The front of a bed rail's mesh cover needs a patch for a printed name and safety text, 80 by 28 mm. It is sewn flat to the soft knitted mesh near the lower right corner. Measured from the cover's lower bar and the rail's middle, the mesh is flat from 5 mm up, and the nearest bound edge lies 360 mm to the right. The cover is washed, and children touch it. 60,000 patches are needed a year.

The patch has to bend and wash with the mesh, so it is cloth too: white, for contrast with the print, and 0.5 mm thick. A stiff plate would hold the mesh flat and give a child a hard edge.

It measures 92 × 40 mm, which leaves a 6 mm margin round the print for the seam. The corners have a 4 mm radius, so there are no points to lift in the wash and the stitching can follow the edge without a sharp turn. A steel-rule die cuts the outline in one stroke. That leaves a raw edge, where a plain weave would fray in the wash, so the cloth is a bonded polyester nonwoven, and the patch needs no holes or folds.

The part in FreeCAD (millimetres):

```python
"""Label."""

import FreeCAD as App
import Part
from FreeCAD import Vector

CLOTH_T = 0.5
LABEL_W = 92
LABEL_H = 40
LABEL_R = 4

label = Part.makeBox(LABEL_W, LABEL_H, CLOTH_T, Vector(-LABEL_W / 2, -LABEL_H / 2, 0))
corners = [
    e for e in label.Edges
    if abs(e.Vertexes[0].Z - e.Vertexes[-1].Z) > CLOTH_T / 2
]
result = label.makeFillet(LABEL_R, corners)

Part.show(result)
```
